- Last gear and output shaft of a radio-control servo: 0.71 N·m at stall, 35 N sideways on the horn. Heights in mm from the lower bearing's underside.
- Lower bearing: outer ring 10 dia, 0 to 3, turns with this part; its inner ring stands still.
- Upper bearing: 6 bore, 8.3 to 11.3.
- Driven by an 11-tooth pinion, module 0.5, 20°, shifted +0.4, 11.0 away, teeth 1.85 to 5.85. A 14.9 dia wheel turns above it on the same axis, up to 8.05.
- Case room 17.5 wide.
- Potentiometer shaft, 3 dia, rises to 4.8. Its clip, 7.0 x 4.2 x 1.4, starts at 3.2 and must turn with this part. At mid-travel its long side lies square to the line from the pinion's axis to this one.
- Travel ends at 95° each way from the side away from the pinion, against two plastic ribs, from 5 radius outward, underside at 5.9.
- O-ring 5.8 x 0.8 at 11.5 to 12.4; case top at 12.9.
- Horn: 25-tooth spline, 5.9 dia, 4 free, M3 screw.
- Outdoors; 30,000 a year.

Spline, clip slot and stop would each be a cutting operation on bar. Moulded in metal they come with the blank, and 30,000 a year pays for the tool. The teeth are then hobbed and the holes drilled. The part is case-hardened below the horn thread, both bearing seats are ground in one holding, and nickel protects it outdoors.

A 3:1 stage gives 33 teeth, 17.1 mm across in the 17.5 mm room. The lower bearing sits inside the gear, with a 0.9 mm skirt round it below the teeth. Above the teeth the collar is 6.7 mm, so it passes the neighbouring wheel by 0.2 mm and still shoulders the upper bearing.

A 2 x 2 mm lug reaches out to 7 mm and meets the ribs flat on. At stall it presses them with about 45 MPa.

The journal ends in a 20° lead-in that starts at 5.64 mm, but the spline's crests before it are 5.9 mm across, wider than the O-ring's 5.8 mm bore. So the ring is greased and goes on over a thin sleeve that covers the spline, or the crests may cut it. As drawn, two millimetres of steel remain between the shaft's room and the horn screw's hole; the point of the 2.5 mm drill, which is not drawn, takes 0.75 mm of that and leaves 1.3 mm.

The part in FreeCAD (millimetres):

```python
"""Output gear."""

import FreeCAD as App
import Part
from FreeCAD import Vector
from math import acos, cos, pi, radians, sin, tan

LIP_LEAD = 0.3
STAGE_4 = (0.5, 11, 33, 0.025)  # with room for the output gear's nickel
PRESSURE_ANGLE, SHIFT = 20, 0.4  # pinions are shifted out, wheels in


def wheel_of(stage):
    return stage[0], stage[2], -SHIFT, stage[3]


def tip_d(module, teeth, shift):
    return module * (teeth + 2 + 2 * shift)


SKIRT_D, SKIRT_H, OUTPUT_FACE = 11.8, 1.6, 3.8
COLLAR_D, COLLAR_TOP = 6.7, 8.3
JOURNAL_TOP, OUTPUT_L = 12.9, 16.9
SPLINE_TEETH, SPLINE_D, SPLINE_ROOT_D = 25, 5.9, 5.3  # Futaba 25T horn spline
SPLINE_LAND = 0.2  # tip and root flats, as a share of the pitch
SPLINE_CHAMFER = 0.35
HORN_THREAD, HORN_THREAD_L, HORN_DRILL, HORN_DRILL_L = 3.0, 7.0, 2.5, 8.6  # M3 horn screw
BEARING_ID, BEARING_OD, BEARING_W = 6.0, 10.0, 3.0  # MR106ZZ
JOURNAL_D, SEAT_D = BEARING_ID, BEARING_OD - 0.01  # a push fit, j5, and a light press fit, N7
RELIEF_D = 8.8
RELIEF_H = 0.2
STOP_LUG_W, STOP_LUG_H, STOP_LUG_REACH = 2.0, 2.0, 7.0
KEY_L, KEY_W, KEY_T, KEY_R = 7.4, 4.2, 1.4, 0.2  # slot for the coupling
TIP_ROOM_D, TIP_ROOM_H, DRILL_POINT = 3.6, 0.6, 118  # drilled, over the potentiometer's shaft
TIP_ROOM_Z = BEARING_W + RELIEF_H + KEY_T + TIP_ROOM_H
JOURNAL_LEAD_L, JOURNAL_LEAD_ANGLE, JOURNAL_LEAD_R = 0.5, 20, 0.5  # ISO 3601-2 lead-in: it starts inside the shaft seal's bore
LAND_TOP = JOURNAL_TOP - JOURNAL_LEAD_L
JOURNAL_END_D = JOURNAL_D - 2 * JOURNAL_LEAD_L * tan(radians(JOURNAL_LEAD_ANGLE))


def tooth_outline(module, teeth, shift, backlash):
    """Involute spur teeth, 2.25 modules deep, the first on +X."""
    base = module * teeth / 2 * cos(radians(PRESSURE_ANGLE))
    tip = tip_d(module, teeth, shift) / 2
    root = tip - 2.25 * module
    start = max(base, root)
    thickness = module * (pi / 2 + 2 * shift * tan(radians(PRESSURE_ANGLE))) - backlash

    def involute(a):
        return tan(a) - a

    def flank(r, tooth, side):
        half = thickness / (module * teeth) + involute(radians(PRESSURE_ANGLE)) - involute(acos(base / max(r, start)))
        turn = 2 * pi * tooth / teeth + side * half
        return Vector(r * cos(turn), r * sin(turn), 0)

    middle = start + 0.4 * (tip - start)
    edges = []
    for k in range(teeth):
        if start > root:
            edges.append(Part.makeLine(flank(root, k, -1), flank(start, k, -1)))
        edges.append(Part.Arc(flank(start, k, -1), flank(middle, k, -1), flank(tip, k, -1)).toShape())
        edges.append(Part.makeLine(flank(tip, k, -1), flank(tip, k, 1)))
        edges.append(Part.Arc(flank(tip, k, 1), flank(middle, k, 1), flank(start, k, 1)).toShape())
        if start > root:
            edges.append(Part.makeLine(flank(start, k, 1), flank(root, k, 1)))
        edges.append(Part.makeLine(flank(root, k, 1), flank(root, k + 1, -1)))
    return Part.Face(Part.Wire(edges))


def spline_corners(z):
    """The horn spline's straight-sided serrations."""
    tooth = [(-SPLINE_LAND / 2, SPLINE_D), (SPLINE_LAND / 2, SPLINE_D), ((1 - SPLINE_LAND) / 2, SPLINE_ROOT_D), ((1 + SPLINE_LAND) / 2, SPLINE_ROOT_D)]
    return [Vector(dia / 2 * cos(2 * pi * (k + at) / SPLINE_TEETH), dia / 2 * sin(2 * pi * (k + at) / SPLINE_TEETH), z) for k in range(SPLINE_TEETH) for at, dia in tooth]


def rounded_box(length, width, height, radius, corner):
    """A box with its upright edges rounded."""
    box = Part.makeBox(length, width, height, corner)
    upright = [e for e in box.Edges if e.BoundBox.ZLength > height / 2]
    return box.makeFillet(radius, upright)


wheel_top = SKIRT_H + OUTPUT_FACE

# spline, with a lead-in for the horn; its teeth run out in the journal's lead-in
corners = spline_corners(LAND_TOP)
spline = Part.Face(Part.makePolygon(corners + corners[:1])).extrude(Vector(0, 0, OUTPUT_L - LAND_TOP))
end = SPLINE_D / 2 - SPLINE_CHAMFER
spline = spline.common(Part.makeCone(end + OUTPUT_L - LAND_TOP, end, OUTPUT_L - LAND_TOP, Vector(0, 0, LAND_TOP)))

# skirt, collar and journal, with a rounded lead-in for the shaft seal and the upper bearing
lead = radians(JOURNAL_LEAD_ANGLE)
tangent = JOURNAL_LEAD_R * tan(lead / 2)
arc_start = Vector(JOURNAL_D / 2, 0, LAND_TOP - tangent)
arc_centre = arc_start - Vector(JOURNAL_LEAD_R, 0, 0)
arc_middle = arc_centre + Vector(cos(lead / 2), 0, sin(lead / 2)) * JOURNAL_LEAD_R
arc_end = arc_centre + Vector(cos(lead), 0, sin(lead)) * JOURNAL_LEAD_R
outline = Part.makePolygon([
    arc_end,
    Vector(JOURNAL_END_D / 2, 0, JOURNAL_TOP),
    Vector(0, 0, JOURNAL_TOP),
    Vector(0, 0, 0),
    Vector(SKIRT_D / 2, 0, 0),
    Vector(SKIRT_D / 2, 0, wheel_top),
    Vector(COLLAR_D / 2, 0, wheel_top),
    Vector(COLLAR_D / 2, 0, COLLAR_TOP),
    Vector(JOURNAL_D / 2, 0, COLLAR_TOP),
    arc_start,
])
profile = Part.Wire(outline.Edges + [Part.Arc(arc_start, arc_middle, arc_end).toShape()])
body = Part.Face(profile).revolve(Vector(0, 0, 0), Vector(0, 0, 1), 360)
wheel = tooth_outline(*wheel_of(STAGE_4)).extrude(Vector(0, 0, OUTPUT_FACE)).translated(Vector(0, 0, SKIRT_H))

# stop lug, from the collar out
lug = rounded_box(STOP_LUG_REACH, STOP_LUG_W, STOP_LUG_H, KEY_R, Vector(0, -STOP_LUG_W / 2, wheel_top))
gear = body.fuse(spline).fuse(wheel).fuse(lug).removeSplitter()

# seat of the lower bearing, relieved over its inner ring
gear = gear.cut(Part.makeCylinder(SEAT_D / 2, BEARING_W))
gear = gear.cut(Part.makeCone(SEAT_D / 2 + LIP_LEAD, SEAT_D / 2, LIP_LEAD))
gear = gear.cut(Part.makeCylinder(RELIEF_D / 2, BEARING_W + RELIEF_H))

# slot for the coupling, across the stop lug's line, and room for the shaft's end
gear = gear.cut(rounded_box(KEY_W, KEY_L, KEY_T, KEY_R, Vector(-KEY_W / 2, -KEY_L / 2, BEARING_W + RELIEF_H)))
gear = gear.cut(Part.makeCylinder(TIP_ROOM_D / 2, TIP_ROOM_Z))
gear = gear.cut(Part.makeCone(TIP_ROOM_D / 2, 0, TIP_ROOM_D / 2 / tan(radians(DRILL_POINT / 2)), Vector(0, 0, TIP_ROOM_Z)))

# thread for the horn screw
gear = gear.cut(Part.makeCylinder(HORN_THREAD / 2, HORN_THREAD_L, Vector(0, 0, OUTPUT_L - HORN_THREAD_L)))
gear = gear.cut(Part.makeCylinder(HORN_DRILL / 2, HORN_DRILL_L, Vector(0, 0, OUTPUT_L - HORN_DRILL_L)))

result = gear.removeSplitter()
Part.show(result)
```
